We need the grip by which a pool robot is lifted out of the water, nose up. It bridges a hand pocket 145 mm wide in the front of the shell. Heights are from the floor, widths from the middle plane, depths from the plane of two upright seats.

The seats are 86 mm out on each side, 10 mm wide, and run from 186 to 214 mm high. The shell is 2.5 mm thick there and can be reached from inside. In the middle the curve of its front, carried on across the pocket, stands about 18 mm ahead of the seats at 178 mm high, and 10 mm at 206 mm. At 140 mm out and 219 mm high it lies 14 mm behind them. The lid's edge starts at 229 mm high; stay below it.

Load: 150 N straight ahead, by one hand. Wet hands, chlorine, sun. 20,000 a year.

The grip is a beam over 172 mm between the seats. With plain ends, 150 N at its middle gives 150 × 172 / 4 = 6,450 N·mm.

I make the bar 33 mm high and about 13 mm deep in the middle, where the moment peaks, and flatten it into wings that spread over the shell. It is hollow from behind, with 2.5 mm walls and two lengthwise ribs. Its section modulus is roughly 250 mm³, so the stress is about 26 MPa. Injection-moulded PC-ABS carries that and stands knocks. It must be a UV-stabilised grade, as the sun makes the plain one brittle.

With the hollow open to the rear, the mould needs no slides. The front edges are rounded by 2 mm for the hand. But the fingers pull on the back, and there sharp edges on the walls and the ribs, these only 1.4 mm thick, would cut into a wet hand at 150 N. So these rear edges are rounded too, by 1 mm on the walls and 0.5 mm on the ribs, out to 74 mm on each side, just past the pocket. The mould parts where the outer rounding begins. Inside corners have 0.8 to 1.25 mm, except at the roots of the screw bosses, which are drawn sharp and must get 0.8 mm too.

Each wing has two bosses, at heights of 191 and 206 mm, for 3.5 mm thread-forming screws from inside the shell. The hand pulls at the bar's mid-height, 191 mm, level with the lower screws, so these two take nearly all of it, about 75 N each. That is little for such a thread, and no head shows. The back follows the shell's curve, so the wings lie close on it.

CAD program (build123d, mm):

```python
"""Front handle, drawn where it stands on the robot: x from the middle plane, z from the floor. The front faces -y, and the seats lie at about y = -150."""

import math
from functools import cache
from build123d import *

PILOT = 2.8
BOSS = 7.5
CORNER_R = 1.25
ROOT_R = 0.8
CROWN_X = 140
CROWN = [(-176, 90, -158, 90), (-175, 120, -157, 120), (-172.5, 150, -154.5, 148), (-168, 178, -151, 174), (-160.5, 206, -144.5, 199), (-150, 228, -136, 219),
         (-136.5, 245, -125, 234), (-119.5, 258.5, -110.5, 246), (-95, 270.5, -89, 257), (-60, 279.5, -57, 265.5), (-20, 284, -19, 271.5), (25, 286, 22, 274),
         (70, 285.5, 58, 273), (106, 283, 86, 269), (133, 277, 106, 261), (150, 264, 117, 247), (156, 244, 121, 229), (158, 215, 123, 204), (159, 160, 124, 155), (160, 90, 125, 90)]
FLANK_X, FLANK_Y, FLANK_Z, FLANK_R = 140.5, -100, 50, 2500  # each flank is a shallow sphere
SHOULDER_R = 21
RUN_OUT = 6
WALL = 2.5
HANDLE_TOP, HANDLE_BOTTOM, HANDLE_STEP, HANDLE_WING, HANDLE_TIP, HANDLE_WAIST, HANDLE_HEEL = 208, 174, 65, (77, 217), (116, 219), (103, 193), (85, 175)
HANDLE_X, HANDLE_SCREWS, HANDLE_SEAT = 86, (191, 206), (186, 214)
GRIP_X, WALL_REAR_R, RIB_REAR_R = 74, 1, 0.5  # rear edges are rounded for the fingers, to just past the pocket's sides


def both(points):
    """The places, and their mirror images across the middle plane."""
    return [(side * p[0], *p[1:]) for p in points for side in (-1, 1)]


def slope(angle):
    return math.tan(math.radians(angle))


def moved(points, by):
    """The points of a curve, set off square to it: to its right where by is positive."""
    curve = Edge.make_spline([(*p, 0) for p in points])
    ways = [curve.tangent_at(Vector(*p, 0)) for p in points]
    return [(p[0] + by * t.Y, p[1] - by * t.X) for p, t in zip(points, ways)]


def block(x0, x1, y0, y1, z0, z1):
    return Solid.make_box(x1 - x0, y1 - y0, z1 - z0, Plane((x0, y0, z0)))


def post(start, way, length, d, draft=0.6):
    """A round boss or core pin, d across where it starts, that narrows by its draft."""
    plane = Plane(start, z_dir=way)
    if not draft:
        return Solid.make_cylinder(d / 2, length, plane)
    return Solid.make_cone(d / 2, d / 2 - length * slope(draft), length, plane)


def drafted(outline, plane, height, draft):
    """outline(grow), a flat wire, raised from the plane; it narrows by the draft."""
    top = outline(-abs(height) * slope(draft))
    return Solid.make_loft([plane * outline(0), plane.offset(height) * top], ruled=True)


def round_outline(points, radii, grow=0.0):
    """A closed outline through corner points that run anticlockwise, grown all round, each corner with its radius."""
    corners, sizes = [], []
    for before, here, after, r in zip(points[-1:] + points[:-1], points, points[1:] + points[:1], radii):
        a, b = (Vector(*here) - Vector(*before)).normalized(), (Vector(*after) - Vector(*here)).normalized()
        corners.append(Vector(*here) + Vector(a.Y + b.Y, -a.X - b.X) * (grow / (1 + a.dot(b))))
        sizes.append((max(r + math.copysign(1, a.cross(b).Z) * grow, 0.4), a, b))
    arcs = []
    for corner, (r, a, b) in zip(corners, sizes):
        reach = r * slope(a.get_angle(b) / 2)
        arcs.append(Edge.make_tangent_arc(corner - a * reach, a, corner + b * reach))
    lines = [Edge.make_line(p @ 1, q @ 0) for p, q in zip(arcs, arcs[1:] + arcs[:1])]
    return Wire([edge for pair in zip(arcs, lines) for edge in pair])


def inside_corners(part, wanted=None, least=50, core=False):
    """The wanted edges at which two faces meet in a hollow, turned by that angle or more; of a core, the ridges that will leave one."""
    met, corners = {}, ShapeList()
    for face in part.faces():
        for edge in filter(wanted, face.edges()):
            normal = face.normal_at(edge @ 0.5)
            other = met.setdefault(edge, normal)
            if normal.get_angle(other) > least and (normal.cross(other).dot(edge % 0.5) < 0) != core:
                corners.append(edge)
    return corners


def symmetric(half):
    """Corners (x, y, radius) of the +x half of an outline, anticlockwise, completed by their mirror images."""
    whole = half + [(-x, y, r) for x, y, r in reversed(half) if x]
    return [p[:2] for p in whole], [p[2] for p in whole]


def side_curves(depth):
    return moved([r[:2] for r in CROWN], depth), moved([r[2:] for r in CROWN], depth)


def lengthwise(points):
    """A curve from the front foot over the top to the rear, through one point for each row of CROWN."""
    steps = [0]
    for a, b in zip(CROWN, CROWN[1:]):
        steps.append(steps[-1] + math.dist(a[:2], b[:2]))
    return Edge.make_spline(points, parameters=steps)


def side_section(x, points):
    curve = lengthwise([(x, *p) for p in points])
    feet = [curve @ 1, Vector(x, points[-1][0], 70), Vector(x, points[0][0], 70), curve @ 0]
    return Wire([curve, *(Edge.make_line(a, b) for a, b in zip(feet, feet[1:]))])


@cache
def crown(depth):
    """Front, top and back in one sweep, arched from side to side."""
    middle, edge = side_curves(depth)
    reach = 1.1
    outer = [(a[0] + (b[0] - a[0]) * reach**2, a[1] + (b[1] - a[1]) * reach**2) for a, b in zip(middle, edge)]
    return Solid.make_loft([side_section(-reach * CROWN_X, outer), side_section(0, middle), side_section(reach * CROWN_X, outer)])


def flank(side, depth):
    return Solid.make_sphere(FLANK_R - depth, Plane((side * (FLANK_X - FLANK_R), FLANK_Y, FLANK_Z), x_dir=(0, 1, 0), z_dir=(0, 0, 1)))


def shoulder(middle, edge, depth):
    """Points from the middle of the crown round the shoulder, which runs out into the flank."""
    drop, r = math.dist(middle, edge), SHOULDER_R - depth
    place = lambda x, inward: Vector(x, *(a + (b - a) * inward / drop for a, b in zip(middle, edge)))
    flank_x = lambda inward: FLANK_X - depth - math.dist(tuple(place(0, inward))[1:], (FLANK_Y, FLANK_Z)) ** 2 / (2 * FLANK_R)
    low = 0.63 * drop + 0.8 * r
    first, last = math.atan(1.6 * drop / CROWN_X), math.radians(90 - RUN_OUT) - math.atan(flank_x(low + 1) - flank_x(low))
    start = flank_x(low) - 0.45 - r * (math.sin(last) - math.sin(first))
    sunk = drop * (start / CROWN_X) ** 2
    arc = [(start + r * (math.sin(t) - math.sin(first)), sunk + r * (math.cos(first) - math.cos(t))) for t in [first + (last - first) * k / 4 for k in range(5)]]
    return [place(*p) for p in [(0, 0), *arc, (arc[-1][0] + 14 * math.cos(last), arc[-1][1] + 14 * math.sin(last))]]


@cache
def skin(depth):
    """The outer body: the crown with its shoulders, between the two flanks."""
    lines = list(zip(*(shoulder(a, b, depth) for a, b in zip(*side_curves(depth)))))
    left, right = ([Wire([lengthwise([(side * p.X, p.Y, p.Z) for p in line])]) for line in lines] for side in (-1, 1))
    bands = [left[-2:], left[1:-1], [left[1], right[0], right[1]], right[1:-1], right[-2:]]
    top = Shell([Shell.make_loft(band).face() for band in bands])
    between = block(-150, 150, -200, 200, 100, 300) & flank(-1, depth) & flank(1, depth)
    return next(piece for piece in between.split(top, keep=Keep.ALL) if piece.is_inside((0, 0, 200)))


def skin_y(x, z):
    """Where the front lies at that place."""
    return min(point.Y for point, _ in crown(0).find_intersection_points(Axis((x, -300, z), (0, 1, 0))))


@cache
def handle_seat():
    return skin_y(HANDLE_X, HANDLE_SEAT[1])


def handle_corners():
    return symmetric([(0, HANDLE_BOTTOM, 2000), (*HANDLE_HEEL, 12), (*HANDLE_WAIST, 70), (*HANDLE_TIP, 4), (*HANDLE_WING, 6), (HANDLE_STEP, HANDLE_TOP, 6)])


def handle_plan(grow=0.0):
    return drafted(lambda g: round_outline(*handle_corners(), grow + g), Plane.XZ.offset(130), 60, 1)


@cache
def handle_face(depth=0.0):
    """All behind the handle's face: a full bar in the middle that flattens into two wings."""
    sections = []
    for x in range(-125, 126, 25):
        swell = max(0.0, math.cos(x * math.pi / 250)) ** 2
        rows = ((166, 3.5, -2), (178, 4, 4), (190, 4, 9), (202, 4, 9), (214, 4, 5), (226, 3.5, -1))  # z, standing proud, and more in the middle
        curve = Edge.make_spline([(x, skin_y(x, z) - proud - more * swell + depth, z) for z, proud, more in rows], parameters=[r[0] for r in rows])
        back = [curve @ 1, Vector(x, -110, rows[-1][0]), Vector(x, -110, rows[0][0]), curve @ 0]
        sections.append(Wire([curve, *(Edge.make_line(a, b) for a, b in zip(back, back[1:]))]))
    return Solid.make_loft(sections)


with BuildPart() as ribs:
    add([Solid.make_loft([Plane.XZ.offset(-y) * Pos(0, z) * Wire.make_rect(2 * HANDLE_X - 14, t) for y, t in ((-150, 1), (-180, 1.7))]) for z in (185, 197)])
    add(handle_face(WALL / 2), mode=Mode.INTERSECT)
with BuildPart() as hollow:
    add(handle_face(WALL) & handle_plan(-WALL))
    fillet(max(hollow.faces().sort_by(Axis.Y)[:8], key=lambda f: f.area).edges(), CORNER_R)
with BuildPart() as handle:
    add(handle_face())
    add(handle_plan(), mode=Mode.INTERSECT)
    fillet(max(handle.faces().sort_by(Axis.Y)[:8], key=lambda f: f.area).edges(), 2)
    add(hollow.part, mode=Mode.SUBTRACT)
    add(ribs.part)
    fillet(inside_corners(handle.part, lambda e: abs(e.center().X) < HANDLE_X), ROOT_R)
    add(skin(-0.1), mode=Mode.SUBTRACT)
    seats = both([(HANDLE_X, handle_seat(), z) for z in HANDLE_SCREWS])
    add([post(p, (0, -1, 0), 30, BOSS - 0.5, -0.7) & handle_face(WALL / 2) for p in seats])
    add([post(p, (0, -1, 0), 30, PILOT) & handle_face(1.6) for p in seats], mode=Mode.SUBTRACT)

bar = block(-GRIP_X, GRIP_X, -200, -100, 150, 250)
with BuildPart() as grip:  # the bar is rounded by itself, as the hollow in the wings is too shallow for it
    add(handle.part)
    add(bar, mode=Mode.INTERSECT)
    for r, on_rib in ((WALL_REAR_R, False), (RIB_REAR_R, True)):
        middles = [(e, e.center()) for e in grip.edges()]
        fillet([e for e, m in middles if abs(m.X) < GRIP_X - 0.1 and m.Y > skin_y(m.X, m.Z) - 1 and (abs(m.Z - HANDLE_SCREWS[0]) < 9) == on_rib], r)
    add(handle.part - bar)

result = grip.part
```
